In a fuse link's striker, a cocked spring is to push out a hollow metal pin, and a steel rod holds it back until then. Current must not pass from the rod into spring or pin, so an insulating piece joins the three.

- Datum: a ledge inside the pin, where its 8.4 mm bore steps down to a pocket 6.4 mm across and 3 mm deep.
- The rod is 2 mm across, on the axis. Its head, 3.6 mm across and 1.2 mm thick, has its front face 1.5 mm ahead of the ledge. The head must be held permanently.
- The spring is 8 mm outside, of 1.1 mm wire, and pushes from behind with 60 N.
- On firing, this piece drives the pin through the ledge. Before that, only the pin's own weight needs holding.
- The load lasts 20 years in a warm fuse.
- 30,000 a year.

A constant load in warmth needs a plastic that creeps little, and the rod's head must be locked in. Glass-filled PPS moulded over the head does both in one shot.

A flange 8 mm across and 2 mm thick takes the spring on one side and meets the pin's ledge on the other. It clears the pin's bore by 0.2 mm. The mould parts at this flange.

Ahead of it, a spigot 6.24 mm across and 2.8 mm long enters the pocket, with 0.08 mm a side for adhesive. The glue carries only the pin's weight, because the flange does the driving. A spigot just as long as the pocket is deep would have nothing to spare for tolerance or adhesive, so it could touch bottom before the flange meets the ledge. At 2.8 mm it leaves 0.2 mm free at the bottom.

The head lies 0.3 mm ahead of the ledge, with 2.3 mm of plastic behind it and 1.3 mm in front. It bears on π(1.8² − 1²) = 7 mm², so 60 N gives 8.5 MPa, a modest stress for this material. The spigot's front edge is rounded to enter easily.

The part in build123d (millimetres):

```python
"""Rod insulator. Moulded over the rod's head. The spring bears on its flange; pin and spring carry no current."""

from build123d import *

body_l = 291.5
contact_l = 34
pin_recess = 1.5
pin_chamfer = 0.5
nose_l = 4.5
pocket_d = 6.4
pocket_l = 3
housing_t = 0.8
spring_d = 8
spring_l = 54
rod_d = 2
rod_head_d = 3.6
rod_head_h = 1.2
rod_chamfer = 0.3
eye_d, eye_sink, eye_inset = 0.8, 1.3, 2
insulator_t, head_cover, bond_gap = 2, 1.3, 0.08
end_gap = 0.2  # free at the pocket's bottom, so that the flange meets the ledge first
socket_l = 5.6
bridge_l = 35
fork_l = 9
end_z = body_l / 2 + contact_l
nose_z = end_z - pin_recess
insulator_z = nose_z - nose_l
spring_z = insulator_z - insulator_t - spring_l
bridge_z = spring_z - housing_t - socket_l - bridge_l
eye_z = bridge_z + fork_l - eye_inset
rod_z = eye_z - eye_inset
spigot_l = pocket_l - end_gap
rod_l = insulator_z + spigot_l - head_cover - rod_z


def half_section(*corners):
    """A sketch to revolve about z, through corners (r, z) or (r, z, fillet)."""
    with BuildSketch() as sketch:
        Polygon(*[c[:2] for c in corners], align=None)
        for r, z, size in [c for c in corners if len(c) == 3]:
            fillet(sketch.vertices().sort_by_distance((r, z, 0))[0], size)
    return Plane.XZ * sketch.sketch


def make_tie_rod():
    with BuildPart() as rod:
        revolve(half_section((0, 0), (rod_d / 2, 0), (rod_d / 2, rod_l - rod_head_h), (rod_head_d / 2, rod_l - rod_head_h),
                             (rod_head_d / 2, rod_l), (0, rod_l)), Axis.Z)
        chamfer(rod.edges().filter_by(GeomType.CIRCLE).sort_by(Axis.Z)[0], rod_chamfer)
        with Locations((0, 0, eye_inset)), PolarLocations(rod_d / 2, 2), Locations(Rot(Y=90)):
            CounterSinkHole(eye_d / 2, eye_sink / 2, rod_d / 2, 90)
    return rod.part


cored = True

grip_r = pocket_d / 2 - bond_gap
with BuildPart() as insulator:
    revolve(half_section((0, -insulator_t), (spring_d / 2, -insulator_t), (spring_d / 2, 0), (grip_r, 0),
                         (grip_r, spigot_l, pin_chamfer), (0, spigot_l)), Axis.Z)
    if cored:
        add(Pos(Z=rod_z - insulator_z) * make_tie_rod(), mode=Mode.SUBTRACT)

result = insulator.part
```
